A long slot in the right flank of our robot's shell needs a dark pane that closes it round the side camera. One per robot, 60 a year.

Heights are from the ground, lengths from the robot's middle, positive toward the tail. The shell is 3 mm thick. The slot is 30 mm high about 740 mm and runs from −78 to +362 mm, with 5 mm corners. The flank leans inward by 14 degrees there. Its outside is 271 mm from the centre plane along most of the slot, curving in to about 251 at the rear end. The camera's round mount, 19.4 mm across, passes through the pane level and square to the centre plane, at 163 mm along and 740 up. Its flange, 48 mm long and 30 high, is bonded to the pane's back.

It must keep out rain, hide what lies behind, and take stones and sun. Nothing may show outside but the pane and the camera in its mount.

The pane has to lie against a flank that leans and also curves in by some 20 mm, so flat sheet would stand off at the rear. I vacuum-form 2 mm smoked polycarbonate over a tool shaped like that slice of the flank, then trim it. Polycarbonate takes stones better than acrylic, and the smoke tint hides the inside. Plain polycarbonate yellows and turns brittle in the sun, so the sheet must be a grade with a UV-protected face, formed with that face outward.

It goes in from behind and is bonded there, so only the slot shows. The strip overlaps the opening by 10 mm all round, which makes it 460 mm long and 50 high and gives the adhesive a continuous band against rain. Its outer face is set 3.15 mm behind the skin: the shell's wall and a 0.15 mm bond line.

The camera looks through a 20 mm hole, not through tinted sheet. The hole is drilled level, along the camera's axis, and leaves 0.3 mm round the mount. The mount's flange, bonded all round the hole from behind, shuts that gap against rain.

The model, in CadQuery:

```python
"""Right strip."""

import math
import cadquery as cq

WALL, PANE_T, BOND = 3, 2, 0.15  # formed ASA, formed polycarbonate, bond line
SKIRT_Z = 70
BELT_Z = 370
DECK_Z = 837
CANOPY_Z = 1104
SKIRT_ROWS = ((SKIRT_Z, 352, 546, 544, 16, 9), (170, 347, 541, 539, 16, 9), (270, 342, 536, 534, 16, 9), (BELT_Z, 335, 523, 528, 13, 9))
SHELL_ROWS = (SKIRT_ROWS[-1], (640, 294, 417, 480, 8, 8.5), (DECK_Z, 245, 322, 437, 6, 8), (CANOPY_Z, 167, 180, 328, 4, 7))
STRIP_Z = 740
STRIP_H = 30
STRIP_Y = (-78, 362)
LAP = 10
SIDE_CAMERA_Y = 163
BEZEL_D = 20


def row_at(rows, z):
    """The plan outline at a height, on smooth curves through the rows."""
    return [sum(r[i] * math.prod((z - s[0]) / (r[0] - s[0]) for s in rows if s is not r) for r in rows) for i in range(1, 6)]


def skin_point(rows, z, turn):
    """A point of the outline at a height; turn runs from the tail over the left flank."""
    half, nose, tail, nose_n, tail_n = row_at(rows, z)
    across, along = math.sin(turn), math.cos(turn)
    reach, n = (tail, tail_n) if along > 0 else (nose, nose_n)
    r = 1 / max(abs(across), abs(along))
    for _ in range(20):
        r -= ((r * across) ** 2 + abs(r * along) ** n - 1) / (2 * r * across**2 + n * abs(r * along) ** n / r)
    return cq.Vector(half * r * across, reach * r * along, z)


def skin_normal(rows, z, turn):
    around = skin_point(rows, z, turn + 0.001) - skin_point(rows, z, turn - 0.001)
    return (skin_point(rows, z + 1, turn) - skin_point(rows, z - 1, turn)).cross(around).normalized()


def ring(rows, z, inset=0, count=48):
    """The closed outline at a height, inset square to the skin."""
    points = []
    for turn in (math.tau * (k / count - 0.25) for k in range(count)):
        out = skin_normal(rows, z, turn)
        points.append(skin_point(rows, z, turn) - cq.Vector(out.x, out.y, 0) * (inset / (1 - out.z**2)))
    return cq.Wire.assembleEdges([cq.Edge.makeSpline(points, periodic=True, parameters=list(range(count + 1)))])


def hull(rows, z0, z1, inset=0):
    return cq.Solid.makeLoft([ring(rows, z0 + (z1 - z0) * k / 4, inset) for k in range(5)])


def make_left_strip():
    """Smoked window of the side camera, bonded behind its slot."""
    z0, z1 = STRIP_Z - STRIP_H / 2 - LAP, STRIP_Z + STRIP_H / 2 + LAP
    outer, inner = (hull(SHELL_ROWS, z0, z1, WALL + BOND + t) for t in (0, PANE_T))
    window = cq.Workplane(origin=(0, STRIP_Y[0] - LAP, z0 - LAP)).box(
        400, STRIP_Y[1] - STRIP_Y[0] + 2 * LAP, 100, centered=False
    )
    bezel = cq.Workplane("YZ", origin=(200, SIDE_CAMERA_Y, STRIP_Z)).circle(BEZEL_D / 2).extrude(100)
    return cq.Workplane(obj=outer).cut(cq.Workplane(obj=inner)).intersect(window).cut(bezel)


result = make_left_strip().mirror("YZ")
```
